In the wall heater of a vacuum oven, two flat mica cards lie on neighbouring walls at a right angle, and this part carries 4.1 A from one card's nichrome winding to the other's, round the chamber's corner. Measured from the chamber's axis, each wall's middle and the cards' rear edge, the 0.5 mm cards have their mid-planes at 130.2 mm and stop 110 mm from the middle; the 3 x 0.15 mm ribbons end on the stretch from 85 to 104 mm, 257 mm forward, one on its card's inner face and the other on the outer face. The cards may be cut away there between the next ribbon pass at 249 mm and mica packers that start at 260 mm, the corner leaves the room between mica sheets of 19.8 and 20.6 mm radius, the estimated heat is 370 °C, and 600 are needed a year.

The link has to pass 4.1 A without becoming a heater itself, inside a 0.8 mm gap. A 6 x 0.5 mm strip carries 4.1 / 3 = 1.4 A/mm², against 4.1 / 0.45 = 9.1 A/mm² in the ribbon. Nickel stands 370 °C in air, where copper would scale, and it spot welds to nichrome. The strip is specified in Nickel 200, and that must change to the low-carbon grade, Nickel 201: in long service above 315 °C the carbon in Nickel 200 separates as graphite and makes the strip brittle.

The strip is as thick as the cards and lies flush in them, so one ribbon can reach it on the inner face and the other on the outer face without a step. Both legs run to 85 mm from their wall's middle, which puts 19 mm of strip under each ribbon end. The width stops at the packers and leaves 5 mm to the next pass.

The corner has an inside radius of 19.95 mm, 0.15 mm clear of the mica on both sides. The blank is laser cut, tumbled because a burr would cut the mica, and rolled at the corner.

CAD program (CadQuery, mm):

```python
"""Heater bridge. Joins a heater's two windings round the corner."""

import cadquery as cq

CHAMBER = 248
WALL = 5
CORNER = 14
HALF = CHAMBER / 2 + WALL
CARD_T = 0.5
RIBBON_T = 0.15
PASS_L, WINDING_FROM = 208, 21  # 29 passes, 6.07 m, give 14.7 ohms a card, 29.4 a heater
PASS_PITCHES = [5] * 3 + [11] * 6 + [5] * 3 + [14] * 3 + [5] * 3 + [12] * 4 + [5] * 7  # wide round the studs that pass through the cards at half length; close where the oven's back and window draw heat
WINDING = [(-(-1) ** k * PASS_L / 2, WINDING_FROM + sum(PASS_PITCHES[:k])) for k in range(len(PASS_PITCHES) + 1)]
LAYERS = (0.4, 0.4, CARD_T + 2 * RIBBON_T, 0.4, 0.5)  # liner, mica, wound card, mica, sheath
CARD_MID = HALF + sum(LAYERS[:2]) + LAYERS[2] / 2
TAB_W = 6
STRIP_END = 85  # where the bridge ends under the ribbon, from a wall's middle

out = CARD_MID + CARD_T / 2
inner = out - CARD_T
radius = CORNER + inner - CHAMBER / 2  # inside the fold
bend = inner - radius  # where the fold starts, and its centre

bridge = (
    cq.Workplane("XY", origin=(0, 0, WINDING[-1][1]))
    .moveTo(out, STRIP_END)
    .lineTo(out, bend)
    .tangentArcPoint((bend, out), relative=False)
    .lineTo(STRIP_END, out)
    .lineTo(STRIP_END, inner)
    .lineTo(bend, inner)
    .tangentArcPoint((inner, bend), relative=False)
    .lineTo(inner, STRIP_END)
    .close()
    .extrude(TAB_W / 2, both=True)
)

result = bridge
```
